Each instrument has twelve hollow gas needles that slide by hand through a manifold and act as their own valves: pushed home, gas flows to the tip; pulled up, it is cut off. That makes 12,000 a year.

Heights are in mm from the top of the upper gland, down positive. A cap closes the needle's top and grips the 8 above zero; its underside stops on the gland. Rubber rings of 1.8 bore and 1.8 cord, in 5.2 seats, are centred at 16.1 and 21.4. The gas space lies between, from 17.8 to 19.7. All other holes are 2.3 or wider.

At the lowest setting the tube's well floor is at 154. The tip must come within 15 of it and not touch. Each needle gets 0.42 L/min at up to 0.8 bar. It meets water, alcohols and acetonitrile, is pushed with up to 10 N, and goes into the autoclave.

The needle is cut from drawn 316 tube, 2.1 mm outside with a 0.4 mm wall. That squeezes each ring to (5.2 − 2.1) / 2 = 1.55 mm, or 14%: tight, yet it slides. 316 bears the solvents and the autoclave.

The length is 150 mm: 8 in the cap and 142 below it, which puts the tip 12 mm above the well floor.

Gas enters by a 0.7 mm port through one wall, 27 mm from the top. With the cap down that is 19 mm below the gland's top, inside the gas space. Lifting the needle takes the port past the upper ring.

The rings slide over this port, so its edge must not cut them. It is countersunk and lies in a ground waist 0.1 mm deep, with easy slopes. The heavy wall leaves metal for both. The tip is tapered over 0.6 mm to enter the rings.

CAD program (OpenSCAD, mm):

```openscad
// Needle. Hangs from z = 0, its top, with z upward; pushed home, that is 8 above the brief's zero at the gland's top.
// Gas enters by the side port when that lies in the manifold, and none when it is pulled clear.

$fn = 96;
eps = 0.01;

// 14 gauge; its heavy wall takes the countersink
needle_d = 2.1;
needle_wall = 0.4;
needle_l = 150;

// the needle's side port
port_d = 0.7;
port_sink = 1.1;
port_at = 27;

// eases the rings over the port
waist = [for (p = [[0, -1.6], [0.1, -0.7], [0.1, 0.7], [0, 1.6]])
    [needle_d / 2 - p[0], p[1] - port_at]];

// a lead-in for the rings
tip = [[needle_d / 2 - 0.2, -needle_l], [needle_d / 2, 0.6 - needle_l]];

module turned(profile) {
    rotate_extrude() polygon(profile);
}

module countersunk_port() {
    cylinder(d = port_d, h = needle_d / 2);
    cylinder(d1 = port_sink, d2 = 0, h = port_sink / 2);
}

module needle() {
    difference() {
        turned(concat([[0, -needle_l]], tip, waist, [[needle_d / 2, 0], [0, 0]]));
        translate([0, 0, -needle_l - eps])
            cylinder(r = needle_d / 2 - needle_wall, h = needle_l + 2 * eps);
        translate([0, -needle_d / 2, -port_at])
            rotate([-90, 0, 0])
                countersunk_port();
    }
}

needle();
```
